Design the bevel pinion that an 8 mm square key turns, with up to 50 N m, to tighten a lathe chuck. All distances run outward from the chuck's axis, where the pitch cones meet at right angles. The pinion goes in from outside through a 24 mm H7 bore, between 35.5 and 50 mm, and its inner end runs in a 6 mm H7 hole from 12.5 to 19.5 mm; between 19.7 and 22.5 mm it passes a notch 10 mm wide. It drives a ring with 32 teeth of module 2.25 from 23.5 to 35 mm, whose tooth spaces are flat-flanked vees, 1.7 modules wide at the pitch cone and with each flank 30 degrees from the ring's axis, at a ratio of 32:9. A 4.8 mm pin crosses at 43 mm, 12 mm off the pinion's axis, and must hold it against about 1 kN outward. Oil and chips are about, there are no gear-cutting machines, and 15,000 are needed a year.

Nine teeth give the ratio. At mid-tooth the pitch radius is 8.2 mm, so one pinion carries 50 / 0.0082 = 6.1 kN. That calls for a hard surface on a tough core: 20MnCr5, turned from bar, case-hardened, and ground on journal and pilot.

The tips reach 23.4 mm across, so the teeth pass through the 24 mm bore. Their flanks are the curves that the ring's flat ones roll out, and they are milled. A groove 2 mm wide and 13.5 mm across lets the cutter run out behind them; torsion there is about 105 MPa. A cone widens the pilot to 9.2 mm at the teeth, to carry bending.

A round groove of 2.5 mm radius takes the pin, and leaves 4 mm of steel over the socket's corners. The socket is 8.1 mm square and 9 mm deep, with a drilled space below for the broach's chips.

The flanks are the weak point: at full torque I expect them to bed in.

The part in FreeCAD (millimetres):

```python
"""Pinion. Pilot, bevel teeth, and a journal with the retaining groove and the key socket. The scroll is the ring that it drives."""

import FreeCAD as App
import Part
from FreeCAD import Vector
from math import asin, atan, cos, degrees, hypot, pi, radians, sin, tan

EDGE = 0.5
DRILL_POINT = 0.3  # of the diameter, at 118 degrees
RUN_PLAY = 0.04
MODULE, PINION_TEETH, SCROLL_TEETH = 2.25, 9, 32  # milled, so coarse enough for the smallest cutter
PINION_ADDENDUM = 0.8
SCROLL_SPACE = 1.7
BACKLASH = 0.22
VEE_ANGLE = 60
PRESSURE_ANGLE = 32
ROLL = range(-10, 4)  # the degrees that the scroll turns while one tooth is in mesh
TOE, HEEL = 23.5, 35  # from the chuck's axis
RATIO = SCROLL_TEETH / PINION_TEETH
CONE = MODULE * hypot(PINION_TEETH, SCROLL_TEETH) / 2
PINION_D = 24
PINION_END = 48.5
PILOT_D = 6
PILOT_END = 14
NECK_START, NECK_D = 20, 9.2  # a cone from the pilot to the teeth carries the pilot's bending
RUN_OUT_W, RUN_OUT_D = 2, 13.5  # a groove behind the teeth lets the cutter through
KEY_SQUARE, SOCKET_DEPTH, SOCKET_MOUTH = 8.1, 9, 13  # takes an 8 mm square chuck key
SOCKET_DRILL, SOCKET_DRILLED, SOCKET_CORNER = 8.3, 10.5, 0.5
RETAINER_AT = 43
RETAINER_HOLE = 5
ROOT_FILLET = 0.5


def turned(points):
    """Revolves an outline of (radius, height) about the Z axis."""
    outline = Part.makePolygon([Vector(r, 0, h) for r, h in points + points[:1]])
    return Part.Face(outline).revolve(Vector(0, 0, 0), Vector(0, 0, 1), 360)


def drilled(d, depth):
    """A blind hole along +Z that ends in the drill's point."""
    return turned([(0, 0), (d / 2, 0), (d / 2, depth), (0, depth + DRILL_POINT * d)])


def cone_angle(teeth, height=0):
    """Half angle of the cone that lies so many modules above a bevel gear's pitch cone."""
    return asin(MODULE * teeth / 2 / CONE) + atan(height * MODULE / CONE)


def scroll_vee():
    """The slope of the line in which the two flanks of a scroll's tooth space meet, and half the angle between them."""
    depth = SCROLL_SPACE / 2 / tan(radians(PRESSURE_ANGLE))
    slope = pi / 2 - cone_angle(SCROLL_TEETH, -depth)
    return slope, asin(sin(radians(VEE_ANGLE / 2)) / cos(slope))


def pinion_space(z):
    """One tooth space of the pinion at that height: the flanks that the scroll's flat ones roll out, and a round root."""
    slope, half = scroll_vee()
    pitch_line, flank = Vector(SCROLL_TEETH, 0, PINION_TEETH), []
    for turn in ROLL:
        normal = Vector(-sin(slope) * sin(half), cos(half), cos(slope) * sin(half))
        normal = App.Rotation(Vector(0, 0, 1), turn).multVec(normal)
        touch = pitch_line - normal * pitch_line.dot(normal)
        touch = App.Rotation(Vector(1, 0, 0), RATIO * turn + degrees((pi + BACKLASH) / PINION_TEETH)).multVec(touch)
        flank.append(Vector(z * touch.z / touch.x, -z * touch.y / touch.x, z))
    mirrored = [Vector(p.x, -p.y, z) for p in flank]
    left, right = Part.BSplineCurve(), Part.BSplineCurve()
    left.interpolate(flank)
    right.interpolate(mirrored)
    root = Part.Arc(flank[0], Vector(flank[0].x - abs(flank[0].y), 0, z), mirrored[0])
    outside = Vector(z / 2, 0, z)
    return Part.Wire([
        left.toShape(),
        root.toShape(),
        right.toShape(),
        Part.LineSegment(mirrored[-1], outside).toShape(),
        Part.LineSegment(outside, flank[-1]).toShape(),
    ])


pilot, journal = (PILOT_D - RUN_PLAY) / 2, (PINION_D - RUN_PLAY) / 2
tip, band = tan(cone_angle(PINION_TEETH, PINION_ADDENDUM)), HEEL + RUN_OUT_W
pinion = turned([
    (0, PILOT_END), (pilot - EDGE, PILOT_END), (pilot, PILOT_END + EDGE), (pilot, NECK_START), (NECK_D / 2, TOE),
    (TOE * tip, TOE), (HEEL * tip, HEEL), (RUN_OUT_D / 2, HEEL), (RUN_OUT_D / 2, band), (journal - EDGE, band),
    (journal, band + EDGE), (journal, PINION_END - 2 * EDGE), (journal - 2 * EDGE, PINION_END), (0, PINION_END)])
pinion = pinion.makeFillet(ROOT_FILLET, [
    edge for edge in pinion.Edges
    if isinstance(edge.Curve, Part.Circle) and abs(2 * edge.Curve.Radius - RUN_OUT_D) < 0.1])
pinion = pinion.cut(Part.makeTorus(PINION_D / 2, RETAINER_HOLE / 2, Vector(0, 0, RETAINER_AT)))

space = Part.makeLoft([pinion_space(z) for z in (TOE, HEEL)], True, True)
pinion = pinion.cut([
    space.rotated(Vector(0, 0, 0), Vector(0, 0, 1), i * 360 / PINION_TEETH) for i in range(PINION_TEETH)])

# Key socket: drilled, countersunk and broached square
hole = drilled(SOCKET_DRILL, SOCKET_DRILLED)
hole.rotate(Vector(0, 0, 0), Vector(1, 0, 0), 180)
hole.translate(Vector(0, 0, PINION_END))
pinion = pinion.cut(hole)
pinion = pinion.cut(Part.makeCone(
    SOCKET_MOUTH / 2, 0, SOCKET_MOUTH / 2 / tan(radians(120 / 2)), Vector(0, 0, PINION_END), Vector(0, 0, -1)))
square = Part.makeBox(
    KEY_SQUARE, KEY_SQUARE, SOCKET_DEPTH, Vector(-KEY_SQUARE / 2, -KEY_SQUARE / 2, PINION_END - SOCKET_DEPTH))
square = square.makeFillet(SOCKET_CORNER, [edge for edge in square.Edges if edge.BoundBox.ZLength > SOCKET_DEPTH / 2])
pinion = pinion.cut(square)

result = pinion
Part.show(result)
```
